A cutting table is kept in place by a low frame on the workshop floor. Rails join the frame's two long runners and keep them parallel.

- The runners are box tubes, 30 x 30 mm with a 2 mm wall. They lie on the floor with 950 mm clear between their facing sides.
- The rail meets both at right angles and stays joined to them for good.
- People step over the frame, so nothing may stand above the runners.
- A pallet truck may nudge one runner with 1 kN, which goes along the rail.
- Sparks and spatter fall on it.
- Three per table, 900 a year.

The rail works as a spacer and lies on the floor along its whole length, so it hardly bends. What matters is a clean weld at each end and a top level with the runners.

I use 30 x 30 x 2 mm box section in S235. A flat bar would be cheaper, but it gives a weld on a thin edge and lets the runners roll. The square end of a tube is as high as the runner and sits against the 22 mm of flat between its 4 mm corners. It can be welded along both sides and along the top, where the weld fills the groove over the runner's rounded corner and stays level with the tubes. Equal walls of 2 mm heat evenly in the weld.

The nudge gives 1,000 N / 214 mm² = 4.7 MPa, so the wall is set by welding and not by strength. Two square saw cuts at 950 mm finish the piece.

The part in CadQuery (millimetres):

```python
"""Floor rail."""

import cadquery as cq

TABLE_RAIL = 1010
FLOOR_TUBE = (30, 30, 2)


def tube_section(size, length):
    width, height, wall = size
    outer = cq.Workplane("XY").rect(width, height).extrude(length).edges("|Z").fillet(2 * wall)
    bore = (
        cq.Workplane("XY")
        .rect(width - 2 * wall, height - 2 * wall)
        .extrude(length)
        .edges("|Z")
        .fillet(wall)
    )
    return outer.cut(bore)


FLOOR_RAIL = TABLE_RAIL - 2 * FLOOR_TUBE[0]

result = tube_section(FLOOR_TUBE, FLOOR_RAIL)
```
